A drone motor's magnets sit in a thin steel yoke that is open at its lower end. This part keeps that end round.

- Yoke: 104 mm outside, 100.8 mm bore. Datum: its lower end face.
- The magnets begin 2.5 mm above the datum, inside the yoke.
- The stator, 96 mm across, must pass through when the motor is put together, and then stands still inside.
- Outside, a fixed housing comes within 55 mm of the axis at 5 mm below the datum.
- Speed: up to 5,200 rpm. The motor is balanced afterwards with putty, which needs an inner surface to stick to.
- It must not draw the magnets' field.
- Wet and dusty air. 4,000 a year.

A yoke wall of 1.6 mm bends easily at its open end, so I close it with a ring nearly twice as thick. Aluminium 6061-T6 is non-magnetic and light at that radius. The ring is turned, bored and parted off thick-walled tube in one chucking, so the spigot runs true with the bore.

- Below the yoke the ring is 4 mm high and 3 mm thick, flush with the yoke at 104 mm.
- A spigot 2 mm high and 100.72 mm across enters the yoke. It leaves 0.04 mm a side for adhesive and stops 0.5 mm short of the magnets.
- The 98 mm bore clears the stator by 1 mm all round, and gives the balancing putty a wall to hold it against the spin.
- A 1.5 mm chamfer breaks the lower outer edge, on the side of the fixed housing.

The model, in CadQuery:

```python
"""Rim ring. The bright ring that stiffens the bell's open end; z from its shoulder."""

import cadquery as cq

MOTOR_D = 104
YOKE_BORE = 100.8
RIM_RING_H, RIM_CHAMFER, SPIGOT_H, SPIGOT_BORE = 4, 1.5, 2, 98
SPIGOT_D = YOKE_BORE - 0.08


def turned(profile):
    """A profile of (radius, z), revolved about the z axis."""
    return cq.Workplane("XZ").polyline(profile).close().revolve(360, (0, 0), (0, 1))


r, spigot = MOTOR_D / 2, SPIGOT_D / 2
ring = turned([
    (SPIGOT_BORE / 2, -RIM_RING_H),
    (r - RIM_CHAMFER, -RIM_RING_H),
    (r, RIM_CHAMFER - RIM_RING_H),
    (r, 0),
    (spigot, 0),
    (spigot, SPIGOT_H - 0.3),
    (spigot - 0.3, SPIGOT_H),
    (SPIGOT_BORE / 2, SPIGOT_H),
])

result = ring
```
